Please design the cover for the base of a desktop classroom robot. Datum: the swivel's axis, at the top of the base plate; y runs to the rear. The plate is 217 x 289, corners cut 28, with M3 screws from below at (±102, 0) and (±86, ±123). Stay within 260 x 340.

A Ø114 disc turns in the cover, top face at 29.5. Its stop lug, 5 x 5 at radius 52, hangs from 27 to 22.5 and points rearward when straight; stop it at 154° each way against 2.7 N m. A Ø32 pinion, 60 in front, reaches 25.5 high. Two 40 mm speakers, 18 deep, face up at (±58, -92), with screws on Ø46.7. A panel, 114 x 23 x 2, stands with its outer face 130 behind the axis; hold its top and ends. Computer sockets just behind the disc reach 23.4. Warm air leaves at the left rear. Pupils lean on it with 50 N. 100 a year, painted white.

Speaker grilles, panel groove, stops and screw bosses all belong in one piece, and 100 a year don't pay for a mould. So the cover is printed in PA12 powder, smoothed and painted.

The top is 2.5 thick and lies 29 above the plate, so the disc stands 0.5 proud in a Ø115.5 opening. Ribs 2 x 2 and a ring round the opening stiffen it. They are left out over the pinion, which then has 1 mm, and over the computer's sockets. Four Ø6 posts at radius 63 carry a leaning hand down to the plate.

Two of these posts stand under the stops, which are 5 wide and 7 high and reach in to radius 49.5. The lug hits them with 2.7 / 0.052 = 52 N. Six Ø9 bosses take M3 inserts. The grilles are ring slots 3.2 wide round a four-part eye in a 4 mm skin, and a notch of 52 x 3 in the left rim lets the air out.

The grilles must carry a pupil's elbow or thumb. If the middle of each hung on a single bar, 3.4 wide, 2 thick and 38 long, 50 N would bend it with 50 x 38 / 8 = 238 N mm, which is 105 MPa, and printed PA12 breaks near 48. So two crossed bars run across all the rings, and the grilles' skin is 4 thick; each bar sees 13 MPa. The outer ring, 2.4 wide, spans 20 between the bars; a thumb on it makes 50 x 20 / 8 = 125 N mm, or about 20 MPa. The skin ends 2.8 above the speaker's rim. The gasket's seat joins it there and narrows the outer slot to 1.8 at its foot.

CAD program (CadQuery, mm):

```python
"""Base cover. z = 0 is the table; the top of the base plate, the brief's datum, is at z = 6 (FLOOR)."""

import math
import cadquery as cq

WALL, SKIN = 2.5, 4  # the cover's top; its skin at the speaker grilles, which carry an elbow or a thumb
FIT = 0.3  # play on each side of printed and laser-cut pieces
PILOT = {2.2: 1.7, 2.9: 2.3}  # holes for thread-forming screws in nylon
PILOT_DEEP = {2.2: 5.6, 2.9: 6.4}
INSERT_D = {2: 3, 2.5: 3.5, 3: 4}
INSERT_HOLE_L = 6
SWING = {"J1": 150, "J2": 60, "J3": 90, "J4": 90, "J5": 45, "J6": 60}  # degrees to each side of straight; J1 is the disc's swivel
RUBBER_H = 3
UNDERPLATE_T = 3
FLOOR = RUBBER_H + UNDERPLATE_T
BASE_W, BASE_D, BASE_TOP = 231, 303, 35  # to the sharp corners of the slope
BASE_CUT, BASE_CORNER_R, BASE_RUN = 32, 30, 23.5
BASE_TOP_R, BASE_RIM_R, BASE_SLOPE_WALL, BASE_LEDGE = 8, 2.5, 3.5, 13
CEILING = BASE_TOP - WALL
COVER_SCREWS = [(s * x, y) for s in (-1, 1) for x, y in ((102, 0), (86, -123), (86, 123))]
COVER_BOSS_D, RIB_T, RIB_H = 9, 2, 2
COVER_POST_D, COVER_POST_R, RIB_RELIEF = 6, 63, (24, 40)  # four posts carry the cover round the disc; room over the computer's sockets
GRILLES = [(-58, -92), (58, -92)]
GRILLE_RINGS, GRILLE_EYE, GRILLE_BAR, GRILLE_TURN = ((19, 15.8), (13.4, 10.2)), 7.8, 3.4, 45
NOTCH_Y, NOTCH_L, NOTCH_H = 74, 52, 3  # in the left rim; air leaves here, beside the computer
DISC_D = 114
DISC_GAP = 0.75
SPEAKER_W, SPEAKER_DEEP, SPEAKER_PITCH, SPEAKER_FLANGE, SPEAKER_RING = 40, 18, 33, 0.8, 2
SPEAKER_Z = 26.2
GASKET_BORE = 35.2
GASKET_T = 1.5
GASKET_SQUEEZE = 0.5
PANEL_Y, PANEL_W, PANEL_H, PANEL_T, PANEL_LAP, PANEL_LIP = 130, 114, 23, 2, 2, 1.6
MODULE = 1
PINION_TEETH = 30
BASE_TEETH = 90
BASE_CENTRES = MODULE * (PINION_TEETH + BASE_TEETH) / 2
WHEEL_TOP = 32
STOP_R = 52
STOP_W = 5
STOP_BEYOND = 4
COVER_STOP_L, COVER_STOP_H = 16, 7
BOSS_D = 6


def level(z):
    return cq.Workplane("XY", origin=(0, 0, z))


def circle_of(pcd, start=45, count=4):
    return [(pcd / 2 * math.cos(a), pcd / 2 * math.sin(a)) for a in (math.radians(start + 360 * k / count) for k in range(count))]


def shifted(origin, points):
    return [(origin[0] + x, origin[1] + y) for x, y in points]


def pegs(z, points, diameter, height):
    """Upright cylinders that stand at height z."""
    return level(z).pushPoints(points).circle(diameter / 2).extrude(height)


def block(x, y, z, width, depth, height):
    """A box centred on x and y that stands at height z."""
    return cq.Workplane("XY", origin=(x, y, z)).box(width, depth, height, centered=(True, True, False))


def tip_radius(teeth):
    return MODULE * (teeth + 2) / 2


def stop_places(radius, lug, joint):
    """The two fixed stops for a lug that stands at the angle lug when the swivel is straight."""
    turn = SWING[joint] + STOP_BEYOND + math.degrees(STOP_W / radius)
    return [cq.Location((0, 0, 0), (0, 0, 1), lug + s * turn) * cq.Location((radius, 0, 0)) for s in (-1, 1)]


def base_plan(z, inset=0.0):
    """The base's rounded octagon at height z of the slope, set in evenly."""
    run = BASE_RUN * (z - FLOOR) / (BASE_TOP - FLOOR) + inset
    return (
        cq.Sketch()
        .rect(BASE_W - 2 * run, BASE_D - 2 * run)
        .vertices()
        .chamfer(BASE_CUT - (2 - math.sqrt(2)) * inset)
        .reset()
        .vertices()
        .fillet(BASE_CORNER_R - inset)
        .reset()
        .moved(cq.Location((0, 0, z)))
    )


def grille_slots():
    slots = cq.Sketch()
    for outside, inside in GRILLE_RINGS:
        slots = slots.circle(outside).circle(inside, mode="s")
    slots = slots.circle(GRILLE_EYE)
    for turn in (GRILLE_TURN, -GRILLE_TURN):  # both bars cross all the rings
        slots = slots.rect(SPEAKER_W, GRILLE_BAR, angle=turn, mode="s")
    return slots


SPEAKER_SCREWS = [p for g in GRILLES for p in shifted(g, circle_of(SPEAKER_PITCH * math.sqrt(2), 0))]

seat = SPEAKER_Z + SPEAKER_RING + GASKET_T - GASKET_SQUEEZE

# the swivel's stops
places = stop_places(STOP_R, 90, "J1")
stops = (
    cq.Sketch()
    .push([place * cq.Location(((COVER_STOP_L - STOP_W) / 2, 0, 0)) for place in places])
    .rect(COVER_STOP_L, STOP_W)
    .reset()
)

# posts on the underplate: under each stop, and two behind
posts = [(place * cq.Location((COVER_POST_R - STOP_R, 0, 0))).toTuple()[0][:2] for place in places]
posts += circle_of(2 * COVER_POST_R)[:2]

# ribs
rib_z = CEILING - RIB_H
ribs = (
    block(0, 0, rib_z, BASE_W, RIB_T, RIB_H)
    .union(block(0, 0, rib_z, RIB_T, BASE_D, RIB_H))
    .union(level(rib_z).circle(DISC_D / 2 + DISC_GAP + WALL).extrude(RIB_H))
    .union(level(rib_z).placeSketch(stops).extrude(RIB_H))
    .cut(pegs(rib_z, [(0, -BASE_CENTRES)], 2 * (tip_radius(PINION_TEETH) + 2), RIB_H))
    .cut(block(RIB_T - RIB_RELIEF[0] / 2, DISC_D / 2 - WALL + RIB_RELIEF[1] / 2, rib_z, *RIB_RELIEF, RIB_H))
)

room = (
    cq.Workplane("XY")
    .placeSketch(base_plan(FLOOR + WALL, BASE_SLOPE_WALL), base_plan(CEILING, BASE_SLOPE_WALL))
    .loft()
    .edges(">Z")
    .fillet(BASE_TOP_R - WALL)
    .union(cq.Workplane("XY").placeSketch(base_plan(FLOOR, BASE_LEDGE)).extrude(WALL))
    .cut(pegs(FLOOR, COVER_SCREWS, COVER_BOSS_D, BASE_TOP))
    .cut(pegs(FLOOR, posts, COVER_POST_D, BASE_TOP))
    # surround of the port panel
    .cut(block(0, PANEL_Y - PANEL_T - PANEL_LIP + BASE_CUT / 2, FLOOR, PANEL_W + 2 * WALL, BASE_CUT, BASE_TOP))
    .cut(ribs)
    .cut(pegs(seat, GRILLES, SPEAKER_W + 3, BASE_TOP))
    .cut(pegs(SPEAKER_Z + SPEAKER_FLANGE, SPEAKER_SCREWS, BOSS_D, BASE_TOP))
)

cover = (
    cq.Workplane("XY")
    .placeSketch(base_plan(FLOOR), base_plan(BASE_TOP))
    .loft()
    .edges(">Z")
    .fillet(BASE_TOP_R)
    .edges("<Z")
    .fillet(BASE_RIM_R)
    .cut(room)
    .cut(block(-BASE_W / 2, NOTCH_Y, FLOOR, 2 * (BASE_LEDGE + 1), NOTCH_L, NOTCH_H))
    .cut(level(0).circle(DISC_D / 2 + DISC_GAP).extrude(2 * BASE_TOP))
    .union(level(WHEEL_TOP - 0.5 - COVER_STOP_H).placeSketch(stops).extrude(COVER_STOP_H))
    # the room under each grille; the gasket's seat stays round it
    .cut(pegs(BASE_TOP - SKIN - SPEAKER_DEEP, GRILLES, GASKET_BORE, SPEAKER_DEEP))
    .cut(level(BASE_TOP - SKIN).pushPoints(GRILLES).placeSketch(grille_slots()).extrude(SKIN))
    .cut(pegs(SPEAKER_Z + SPEAKER_FLANGE, SPEAKER_SCREWS, PILOT[2.9], PILOT_DEEP[2.9]))
    .cut(pegs(FLOOR, COVER_SCREWS, INSERT_D[3], INSERT_HOLE_L + 1))
    # niche, opening and groove of the port panel
    .cut(block(0, PANEL_Y + PANEL_LIP + BASE_CUT / 2, FLOOR, PANEL_W - 2 * PANEL_LAP, BASE_CUT, BASE_TOP))
    .cut(block(0, PANEL_Y - PANEL_T / 2, FLOOR, PANEL_W - 2 * PANEL_LAP, 4 * PANEL_T, PANEL_H - PANEL_LAP))
    .cut(block(0, PANEL_Y - PANEL_T / 2, FLOOR, PANEL_W + 2 * FIT, PANEL_T + FIT, PANEL_H + FIT))
)

result = cover
```
